- Fixed post inside a hollow pump rotor. It holds the motor and magnetic bearings in line and carries off their heat.
- Datum: the base's water-cooled floor, with a 124 mm bore and six M6 threads on a 140 mm circle, the first at −15°. Angles count anticlockwise from the X axis, seen from above. The column is lowered in from above.
- Inside: a stack 96.1 mm across, from 33 mm below the floor to 137 mm above. The motor's middle is at 52 mm and gives off 100 W. Two 3 mm rods at 43.5 mm radius and ±124° stand 10 mm above the stack and set its angle.
- On the stack: a touchdown bearing, 80 × 16 mm, under a cap with four 4.5 mm holes on 94 mm.
- Underneath, at −37 mm: a bearing housing with a 95.98 mm spigot and four holes for M5 on 110 mm, the first at 22.5°.
- Outside: the rotor's hollow, 116 mm at its narrowest, up to 120 °C.
- Vacuum with traces of process gas.
- 300 a year.

Heat has only one good way out: down the wall into the base. The wall is 7 mm thick, 110 mm outside and 96 mm inside, with a section of 2,265 mm². From the motor's middle to the flange, 100 W needs about 100 × 0.042 / (167 × 0.002265) = 11 K in aluminium 6061. Stainless steel conducts about a tenth as well.

The bore is 0.1 mm smaller than the stack. At 150 °C it opens by almost 0.3 mm and drops over the cold stack. Cooled, it grips the stack, which holds it and passes the heat.

The column is turned, and its 96 and 80 mm bores are finish-bored from below in one setting, which puts them in line. A hone would only follow each bore as it finds it, and has no room to run out at the shoulder between them. The 80 mm seat is open upward, so the touchdown bearing can be changed from above. Two 3.1 mm holes beside it take the rods.

A 156 mm flange sits on the floor, and a 123.9 mm register below it centres the column. Outside, 3 mm remain to the rotor. Black nickel there takes up the rotor's radiated heat.

CAD program (build123d, mm):

```python
"""Column."""

from collections import namedtuple
from math import cos, dist, radians, sin
from build123d import *

Metric = namedtuple("Metric", "pitch core clear head key")
METRIC = {3: Metric(0.5, 2.5, 3.4, 5.5, 2.5), 4: Metric(0.7, 3.3, 4.5, 7, 3), 5: Metric(0.8, 4.2, 5.5, 8.5, 4),
          6: Metric(1, 5, 6.6, 10, 5), 8: Metric(1.25, 6.8, 9, 13, 6), 10: Metric(1.5, 8.5, 11, 16, 8),
          12: Metric(1.75, 10.2, 13, 18, 10)}
Screws = namedtuple("Screws", "m circle count start depth")
COLUMN_SCREWS = Screws(6, 140, 6, -15, 12)
CAP_SCREWS = Screws(4, 94, 4, 0, 10)
HOUSING_SCREWS = Screws(5, 110, 4, 22.5, 12)
SINK_D, SINK_H = 9.5, 5.5  # counterbore for an M5 head
EDGE, SLIP = 0.5, 0.05  # chamfer; a spigot's play a side
FLOOR_Z = 170
FLOOR_BORE = 124
COLUMN_TOP, COLUMN_D, COLUMN_NOSE_D, COLUMN_FOOT_D, COLUMN_FLANGE = 323, 110, 104, 121, (156, 10)
UPPER_BEARING = (50, 80, 16)
LIP_T = 3
CORE_D = 96
CORE_H = 25
SENSOR_H = 20
DISTANCE_H = 20
MOTOR_H = 40
ROD_HOLE = 3.1
ROD_R = 43.5
ROD_ANGLE = 124
HOUSING_GAP = 1
UPPER_BEARING_Z = COLUMN_TOP - UPPER_BEARING[2]
UPPER_CORE_Z = UPPER_BEARING_Z - SENSOR_H - CORE_H
MOTOR_Z = UPPER_CORE_Z - DISTANCE_H - MOTOR_H
LOWER_CORE_Z = MOTOR_Z - DISTANCE_H - CORE_H
HOUSING_Z = LOWER_CORE_Z - SENSOR_H - HOUSING_GAP - LIP_T
DOWN = (Align.CENTER, Align.CENTER, Align.MAX)
FLIP, CUT = Rot(180, 0, 0), Mode.SUBTRACT


def polar(r, angle, *z):
    return (r * cos(radians(angle)), r * sin(radians(angle)), *z)


def spots(screws):
    return [polar(screws.circle / 2, screws.start + k * 360 / screws.count) for k in range(screws.count)]


def places(screws, z, turn=Rot()):
    return [Pos(x, y, z) * turn for x, y in spots(screws)]


def outline(*corners):
    """Half a turned section, from corners (r, z) or (r, z, chamfer)."""
    points = []
    for before, (r, z, *size), after in zip(corners[-1:] + corners, corners, corners[1:] + corners):
        shares = [(to, size[0] / dist(to[:2], (r, z))) for to in (before, after) if size]
        points += [(r + (to[0] - r) * s, z + (to[1] - z) * s) for to, s in shares] or [(r, z)]
    return points


def section(points):
    with BuildSketch(Plane.XZ) as half:
        Polygon(*points, align=None)
    return half.sketch


def turned(points):
    with BuildPart() as piece:
        revolve(section(points))
    return piece.part


def drilled(d, depth):
    """What a 118 degree drill takes away."""
    return turned([(0, 0), (0, -depth - 0.3 * d), (d / 2, -depth), (d / 2, 0)])


def tap_holes(where, m, depth, thread=None):
    thread = thread or METRIC[m]
    with Locations(*where):
        add(drilled(thread.core, depth + 3 * thread.pitch), mode=CUT)
        Cylinder(m / 2, depth, align=DOWN, mode=CUT)


def clear_holes(screws, z=0, turn=Rot(), sunk=False):
    with Locations(*places(screws, z, turn)):
        Hole(METRIC[screws.m].clear / 2)
        if sunk:
            Cylinder(SINK_D / 2, SINK_H, align=DOWN, mode=CUT)


def plain_holes(where, d):
    with Locations(*where):
        Hole(d / 2)


COLUMN_H, COLUMN_FOOT, COLUMN_SEAT = COLUMN_TOP - FLOOR_Z, HOUSING_Z - FLOOR_Z, UPPER_BEARING_Z - FLOOR_Z
COLUMN = outline((CORE_D / 2, COLUMN_FOOT, 1), (COLUMN_FOOT_D / 2, COLUMN_FOOT, EDGE), (COLUMN_FOOT_D / 2, -14),
                 (FLOOR_BORE / 2 - SLIP, -10), (FLOOR_BORE / 2 - SLIP, 0), (COLUMN_FLANGE[0] / 2, 0, EDGE),
                 (COLUMN_FLANGE[0] / 2, COLUMN_FLANGE[1], EDGE), (COLUMN_D / 2, COLUMN_FLANGE[1], 2),
                 (COLUMN_D / 2, COLUMN_H - 4), (COLUMN_NOSE_D / 2, COLUMN_H), (UPPER_BEARING[1] / 2, COLUMN_H, EDGE),
                 (UPPER_BEARING[1] / 2, COLUMN_SEAT), (CORE_D / 2, COLUMN_SEAT))
ROD_SPOTS = [polar(ROD_R, side * ROD_ANGLE) for side in (1, -1)]

with BuildPart() as column:
    revolve(section(COLUMN))
    clear_holes(COLUMN_SCREWS)
    tap_holes(places(HOUSING_SCREWS, COLUMN_FOOT, FLIP), HOUSING_SCREWS.m, HOUSING_SCREWS.depth)
    tap_holes(places(CAP_SCREWS, COLUMN_H), CAP_SCREWS.m, CAP_SCREWS.depth)
    plain_holes(ROD_SPOTS, ROD_HOLE)

result = column.part
```
